A round sensor cup at the back of a motor needs a lid that keeps out hose water and still gives access to the shaft's end, where an encoder may be added later. The cup's joint face lies 192.5 mm behind the motor's mounting face; its wall there runs from 117.5 to 125 mm diameter, and four columns inside it form a 100 mm register and have M4 threads at 90 degrees on a 108 mm circle. Wires inside reach to 190.3 mm and an 8 mm shaft stub to 189 mm, the access plug is M16 x 1.5 with a 22 mm head and a 6 mm thread, and the yearly need is 2,500.

The lid is die cast in A380, and its seat and spigot are turned. It is 126 mm across and 7 mm thick at the rim. The middle is recessed to a 3 mm floor whose underside lies at 191 mm, just clear of the wires. A boss there gives the M16 plug 5.5 mm of thread.

The 99.9 mm spigot centres the lid on the columns. An O-ring of 1.5 mm cord lies in a milled groove 1.15 mm deep, over the cup's wall, and is squeezed by 23%.

The screws on their 108 mm circle fall inside that ring, so water could pass along them. Each therefore has its own small O-ring of 1 mm cord, in a seat 0.75 mm deep round the hole. The screw heads are sunk 4.2 mm, which hides their 4 mm height.

CAD program (FreeCAD, mm):

```python
"""Cover."""

import math
import FreeCAD as App
import Part
from FreeCAD import Vector

NECK_END = 192.5
FIT = 0.1
LEAD_IN = 0.5
DIE_STOCK = 0.5  # on the machined faces of die castings
TAP_DRILL = {2.5: 2.05, 3: 2.5, 4: 3.3, 8: 6.8, 12: 10.2, 16: 14.5}
NECK_D = 126
CUP_PILOT_D = 100
COVER_T, COVER_SCREW_CIRCLE, COVER_SINK_D, COVER_SINK = 7, 108, 9, 4.2
COVER_END = NECK_END + COVER_T
COVER_RECESS_D, COVER_FLOOR, COVER_BOSS_D, COVER_BOSS = 92, 194, 41, 196.5
COVER_WALL, COVER_SPIGOT = 3, 3
COVER_RING_D, FACE_GROOVE = 121.5, (2, 1.15)  # for O-rings of 1.5 cord; the cover's is stretched 1.3% over the inner wall
SCREW_RING_SEAT, COVER_HOLE_D = (6.8, 0.75), 4.3  # the screws lie inside that ring, so each has an O-ring 5 x 1, gripped by its seat
PLUG_D = 16

AXIS = Vector(0, 0, 1)


def polar(radius, degrees):
    return radius * math.cos(math.radians(degrees)), radius * math.sin(math.radians(degrees))


def section(points):
    """Half a section (radius, z) to revolve about z.

    Its corners are rounded where a point has a third number.
    """
    corners = [Vector(p[0], 0, p[1]) for p in points]
    edges = []
    start = last = corners[0]  # the first corner is always sharp
    for k in range(1, len(points)):
        corner = corners[k]
        if len(points[k]) == 2:
            edges.append(Part.makeLine(last, corner))
            last = corner
            continue
        radius = points[k][2]
        back = (corners[k - 1] - corner).normalize()
        ahead = (corners[(k + 1) % len(corners)] - corner).normalize()
        half = back.getAngle(ahead) / 2
        reach = radius / math.tan(half)
        middle = corner + (back + ahead).normalize() * (radius / math.sin(half) - radius)
        edges.append(Part.makeLine(last, corner + back * reach))
        last = corner + ahead * reach
        edges.append(Part.Arc(corner + back * reach, middle, last).toShape())
    edges.append(Part.makeLine(last, start))
    return Part.Face(Part.Wire(edges))


def ring_section(outside, bore, start, end):
    return section([(bore / 2, start), (outside / 2, start), (outside / 2, end), (bore / 2, end)])


COVER_SCREWS_AT = [polar(COVER_SCREW_CIRCLE / 2, 90 * k) for k in range(4)]


def cover_casting():
    s, rim, recess, boss = DIE_STOCK, NECK_D / 2, COVER_RECESS_D / 2, COVER_BOSS_D / 2
    under, tip, spigot, hole = COVER_FLOOR - COVER_WALL, NECK_END - COVER_SPIGOT, CUP_PILOT_D / 2 + s, TAP_DRILL[PLUG_D] / 2 - s
    casting = section([
        (hole - 0.3, under), (recess, under, 0.8), (recess + 0.3, tip - s), (spigot - 0.1, tip - s), (spigot + 0.1, NECK_END - s),
        (rim, NECK_END - s), (rim - 0.2, COVER_END, 0.5), (recess + 0.2, COVER_END, 0.5), (recess, COVER_FLOOR + 2),
        (recess - 1, COVER_FLOOR + 2, 0.5), (recess - 1.2, COVER_FLOOR, 1.2), (boss + 0.2, COVER_FLOOR, 0.8), (boss, COVER_BOSS, 0.5),
        (hole, COVER_BOSS)]).revolve(Vector(), AXIS, 360)
    sink_end = COVER_SINK_D / 2 - COVER_SINK * math.tan(math.radians(5))
    for x, y in COVER_SCREWS_AT:
        casting = casting.cut(Part.makeCone(COVER_SINK_D / 2, sink_end, COVER_SINK, Vector(x, y, COVER_END), Vector(0, 0, -1)))
    return casting


def cover_spigot_profile():
    spigot, tip = (CUP_PILOT_D - FIT) / 2, NECK_END - COVER_SPIGOT
    return [(spigot - LEAD_IN, tip), (spigot, tip + LEAD_IN), (spigot, NECK_END), (NECK_D / 2 + 1, NECK_END)]


width, depth = FACE_GROOVE
cover = cover_casting()
machined = section([(0, NECK_END - COVER_SPIGOT), *cover_spigot_profile(), (NECK_D, COVER_END + 1), (0, COVER_END + 1)])
cover = cover.common(machined.revolve(Vector(), AXIS, 360))
groove = ring_section(COVER_RING_D + width, COVER_RING_D - width, NECK_END, NECK_END + depth)
cover = cover.cut(groove.revolve(Vector(), AXIS, 360))
for x, y in COVER_SCREWS_AT:
    cover = cover.cut(Part.makeCylinder(COVER_HOLE_D / 2, COVER_END, Vector(x, y, 0)))
    cover = cover.cut(Part.makeCylinder(SCREW_RING_SEAT[0] / 2, SCREW_RING_SEAT[1], Vector(x, y, NECK_END)))
cover = cover.cut(Part.makeCylinder(PLUG_D / 2, COVER_END))

result = cover.removeSplitter()
Part.show(result)
```
